A press column at the right end of a cabinet needs a smooth visible skin. Datum: column axis, top of the 3 mm base plate; x right, y rear. 150 a year.

- Outline, shared with the lid: half round of radius 75 in front, flat sides, back at y = 97, rear corners of radius 30.
- Lid: underside at 373; its spigot reaches 5 mm down, 1.75 mm inside the outline. The lid holds the skin down.
- Base slots along the outline, 3 mm wide, of which 0.3 mm lies outside it: an arc from 251.7° to 263.3°, and 16.6 mm at the back centred on x = −16.
- From the cabinet, at −x: oil hoses at y = 0, heights 16 and 200; a steel stay at height 220, behind y = 54; leads and tubes behind y = 40, below 215; a lamp lead at y = −64, height 164.
- Lamp lens, 111 × 8 mm with round ends, upright in front, centred at height 299.5.
- An M5 earth stud at the back, near the top.

The outline is one constant section, so a laser-cut sheet can be rolled round it. At 150 a year that avoids an extrusion die. The sheet is 1.5 mm aluminium, which leaves 0.25 mm round the lid's spigot.

Everything from the cabinet enters at the inner side, so the wall is cut away there: up to 190 mm in front, and up to 230 mm at the side and the inner rear. Above that the skin is complete.

The joint lies at the back, at x = −34. Since the cut-away removes its lower part, the weld is only 143 mm long, and it faces away from the operator.

Two tabs, 3 mm long, stand in the base slots. They sit next to the cut edges, which would otherwise be free to spring. With the lid on top the skin needs no screws.

The lens slot has 0.25 mm of play all round. A 5 mm hole at height 355 takes the earth stud.

The model, in build123d:

```python
"""Shroud right. Its z counts from the ground: the top of the base plate, the brief's datum, is at z = 10."""

import math
from functools import cache
from build123d import *

UP = (0, 0, 1)
FRONT = (0, -1, 0)
STUD_HOLE = 5


def sin(degrees):
    return math.sin(math.radians(degrees))


def cos(degrees):
    return math.cos(math.radians(degrees))


def polar(r, angle, z=0):
    return (r * cos(angle), r * sin(angle), z)


FOOT_H = 7
BASE_T = 3
FLOOR = FOOT_H + BASE_T
TOWER_R, TOWER_BACK, TOWER_CORNER, SHROUD_T = 75, 97, 30, 1.5
COLLAR_FRONT, COLLAR_REAR, SHROUD_EDGE, COLLAR_STEP = 200, 240, 250, 204  # inside the cabinet the shroud is cut away: two heights, two angles
LENS_W = 8
LENS_L = 111
LENS_Z = 309.5
LID_Z = 383
EARTH_SHROUD = (-16, 365)


def chamfered(points):
    """The outline with each corner that has a third number cut off by it."""
    out = []
    for k, p in enumerate(points):
        here = Vector(p[:2])
        ends = [here + (Vector(q[:2]) - here).normalized() * abs(p[2]) for q in (points[k - 1], points[(k + 1) % len(points)])] if len(p) > 2 else [here]
        out += [(round(e.X, 4), round(e.Y, 4)) for e in ends]
    return out


def section(points, plane=Plane.XZ):
    blends = [p for p in points if len(p) > 2 and p[2] < 0]
    with BuildSketch(plane) as sketch:
        with BuildLine():
            Polyline(*chamfered([p[:2] if p in blends else p for p in points]), close=True)
        make_face()
        for *corner, size in blends:
            fillet(sketch.vertices().sort_by_distance(corner)[0], -size)
    return sketch.sketch


def brick(x, y, z, mode=Mode.ADD):
    add(Solid.make_box(x[1] - x[0], y[1] - y[0], z[1] - z[0], Plane((x[0], y[0], z[0]))), mode=mode)


def pierce(d, points, along, t):
    add([Solid.make_cylinder(d / 2, t + 1, Plane(point, z_dir=along).offset(-0.5)) for point in points], mode=Mode.SUBTRACT)


def tower_outline(grow=0):
    with BuildSketch() as sketch:
        with BuildLine():
            r = TOWER_R + grow
            FilletPolyline((r, 0), (r, TOWER_BACK + grow), (-r, TOWER_BACK + grow), (-r, 0), radius=TOWER_CORNER + grow)
            ThreePointArc((-r, 0), (0, -r), (r, 0))
        make_face()
    return sketch.sketch


def sector(start, end, z=0):
    return section([(0, 0), *(polar(200, a)[:2] for a in (start, (start + end) / 2, end))], Plane.XY.offset(z))


def shroud_tabs(play=0):
    """Two tabs stand in slots of the base."""
    with BuildSketch() as sketch:
        add(sector(SHROUD_EDGE + 2 - play, SHROUD_EDGE + 13 + play))
        Circle(TOWER_R + play, mode=Mode.INTERSECT)
        Circle(TOWER_R - SHROUD_T - 4 * play, mode=Mode.SUBTRACT)
        with Locations((-16, TOWER_BACK - SHROUD_T / 2 - 1.5 * play)):
            Rectangle(16 + 2 * play, SHROUD_T + 5 * play)
    return sketch.sketch


@cache
def make_shroud_right():
    with BuildPart() as part:
        with BuildSketch(Plane.XY.offset(FLOOR)):
            add(tower_outline())
            add(tower_outline(-SHROUD_T), mode=Mode.SUBTRACT)
            with Locations((-34, TOWER_BACK)):
                Rectangle(0.4, 10, mode=Mode.SUBTRACT)  # welded seam
        extrude(amount=LID_Z - FLOOR)
        extrude(Pos(0, 0, FOOT_H) * shroud_tabs(), BASE_T, UP)
        extrude(sector(180, SHROUD_EDGE), COLLAR_FRONT, UP, mode=Mode.SUBTRACT)
        extrude(sector(170, COLLAR_STEP), COLLAR_REAR, UP, mode=Mode.SUBTRACT)
        brick((-100, -27), (0, 120), (0, COLLAR_REAR), Mode.SUBTRACT)
        with BuildSketch(Plane.XZ):
            with Locations((0, LENS_Z)):
                SlotOverall(LENS_L + 0.5, LENS_W + 0.5, rotation=90)
        extrude(amount=TOWER_R + 1, mode=Mode.SUBTRACT)
        pierce(STUD_HOLE, [(EARTH_SHROUD[0], TOWER_BACK, EARTH_SHROUD[1])], FRONT, SHROUD_T)
    return part.part


result = make_shroud_right()
```
